A toothed belt drives the input shaft of a robot wrist's tilt gear. This part passes the belt's pull to the shaft. Positions run outward from the shaft's shoulder.

- Belt: 3 mm pitch, round-tooth GT profile, 6 mm wide, centred at 5.3 mm; 36 teeth. It must not run off toward the gearbox.
- Steel shaft: 8.032 mm across up to 5 mm, then 7.98 mm to its end at 9 mm, with an M3 thread in the end.
- Key: 2 mm wide, from 0.6 to 6.6 mm, 0.8 mm proud of the shaft.
- A fixed boss 24 mm across ends 1 mm behind the shoulder.
- Peak torque 1 N m at up to 5,670 rpm, and up to 73 °C.
- It must come off for service without harm to the bearings.
- 3,000 pieces a year.

Low inertia points to a light alloy, and the press fit asks for a strong one, 7075-T6. The pulley is turned and its 36 grooves, 1.25 mm deep, are milled.

One flange, 38 mm across, is turned in one piece on the gearbox side. It stands 2.2 mm above the tooth tips and keeps the belt from running inward. The outer side stays open for fitting the belt. The toothed face is 7.4 mm wide, which gives a 6 mm belt 0.7 mm on each side.

The bore is 8 mm, so the shaft's inner seat presses with 0.032 mm. At 73 °C the alloy outgrows the steel by about 0.005 mm, and the fit still holds. The keyway is cut 7 mm deep from the back and stays closed at the front.

Two M4 threads, 22 mm apart, take a puller, so removal does not load the bearings.

The part in FreeCAD (millimetres):

```python
"""Tilt pulley. Its axis is z; the shaft's shoulder lies at z = 47.6, and outward is +z."""

import math
import FreeCAD as App
import Part
from FreeCAD import Vector

LEAD = 0.3  # lead-in chamfer
SEAT_R = 4
KEY = 2
KEY_DEPTH = 1.2
PULLEY_TEETH, PULLEY_R, PULLEY_WIDTH, BELT_FACE = 36, 16.8, 9, 7.4
GROOVE_R, GROOVE_DEPTH, GROOVE_FLARE, TIP_R = 0.9, 1.25, 10, 0.3
PULLEY_FLANGE_R, PULLEY_FLANGE_RIM = 19, 0.9
TILT_PULLEY_BACK = 47.6
Z = Vector(0, 0, 1)


def steps(first, step, count):
    return [first + step * k for k in range(count)]


# r, angles, z, d, depth: tapped through
TILT_PULLEY_HOLES = (11, [90, 270], TILT_PULLEY_BACK + PULLEY_WIDTH, 4, PULLEY_WIDTH)


def polar(r, angle):
    return Vector(r * math.cos(math.radians(angle)), r * math.sin(math.radians(angle)), 0)


def chamfered(profile):
    """The corners of a profile of (r, z) or (r, z, chamfer)."""
    points = []
    for k, (r, z, *size) in enumerate(profile):
        for other in (profile[k - 1], profile[(k + 1) % len(profile)]) if size else ():
            share = size[0] / math.dist((r, z), other[:2])
            points.append((r + (other[0] - r) * share, z + (other[1] - z) * share))
        if not size:
            points.append((r, z))
    return points


def section(profile):
    """Half a section of a round piece."""
    points = [Vector(r, 0, z) for r, z in chamfered(profile)]
    return Part.Face(Part.makePolygon(points + points[:1]))


def holes(r, angles, z, d, depth):
    """What drills take out."""
    return [Part.makeCylinder(d / 2, depth, polar(r, a) + Vector(0, 0, z - depth)) for a in angles]


KEYWAY_END_R, KEYWAY_LENGTH = SEAT_R - KEY_DEPTH + KEY + 0.1, 7  # a blind keyway from the back
GROOVE_ANGLES = steps(180 / PULLEY_TEETH, 360 / PULLEY_TEETH, PULLEY_TEETH)


def pulley_profile(back):
    """The flange rises from the very end of the grooves."""
    face = back + PULLEY_WIDTH
    return [
        (SEAT_R, back, 0.2),
        (PULLEY_FLANGE_R, back, 0.2),
        (PULLEY_FLANGE_R, back + PULLEY_FLANGE_RIM),
        (PULLEY_R, face - BELT_FACE),
        (PULLEY_R, face, 0.2),
        (SEAT_R, face, LEAD),
    ]


def groove_side():
    """One side of the groove on +x: the bottom, the flank's two ends, the middle of the tip's radius, and where it runs into the rim."""
    centre, normal = Vector(PULLEY_R - GROOVE_DEPTH + GROOVE_R, 0, 0), polar(1, 90 + GROOVE_FLARE)
    along, start = polar(1, GROOVE_FLARE), centre + normal * (GROOVE_R + TIP_R)
    reach = start.dot(along)
    tip = start + along * (math.sqrt(reach ** 2 - start.Length ** 2 + (PULLEY_R - TIP_R) ** 2) - reach)
    outward = Vector(tip).normalize()
    middle = (outward - normal).normalize()
    return (
        centre - Vector(GROOVE_R, 0, 0),
        centre + normal * GROOVE_R,
        tip - normal * TIP_R,
        tip + middle * TIP_R,
        tip + outward * TIP_R,
    )


def belt_grooves(face):
    bottom, root, shoulder, middle, rim = groove_side()
    outer = rim + Vector(0.5, 0, 0)
    root2, shoulder2, middle2, rim2, outer2 = [Vector(p.x, -p.y, 0) for p in (root, shoulder, middle, rim, outer)]
    groove = Part.Wire([
        Part.Arc(root2, bottom, root).toShape(),
        Part.LineSegment(root, shoulder).toShape(),
        Part.Arc(shoulder, middle, rim).toShape(),
        Part.LineSegment(rim, outer).toShape(),
        Part.LineSegment(outer, outer2).toShape(),
        Part.LineSegment(outer2, rim2).toShape(),
        Part.Arc(rim2, middle2, shoulder2).toShape(),
        Part.LineSegment(shoulder2, root2).toShape(),
    ])
    tool = Part.Face(groove).extrude(Z * BELT_FACE).translated(Vector(0, 0, face - BELT_FACE))
    return [tool.rotated(Vector(0, 0, 0), Z, a) for a in GROOVE_ANGLES]


def blind_keyway(back):
    r = KEY / 2
    a, b = Vector(0, -r, back), Vector(KEYWAY_END_R, -r, back)
    c, d = Vector(KEYWAY_END_R, r, back), Vector(0, r, back)
    slot = Part.Wire([
        Part.LineSegment(a, b).toShape(),
        Part.Arc(b, Vector(KEYWAY_END_R + r, 0, back), c).toShape(),
        Part.LineSegment(c, d).toShape(),
        Part.LineSegment(d, a).toShape(),
    ])
    return Part.Face(slot).extrude(Z * KEYWAY_LENGTH)


pulley = section(pulley_profile(TILT_PULLEY_BACK)).revolve(Vector(0, 0, 0), Z, 360)
# the seam lies in a groove, so that it splits no tooth
pulley = pulley.rotated(Vector(0, 0, 0), Z, GROOVE_ANGLES[0])
pulley = pulley.cut(belt_grooves(TILT_PULLEY_BACK + PULLEY_WIDTH))
pulley = pulley.cut(blind_keyway(TILT_PULLEY_BACK))
pulley = pulley.cut(holes(*TILT_PULLEY_HOLES))

result = pulley
Part.show(result)
```
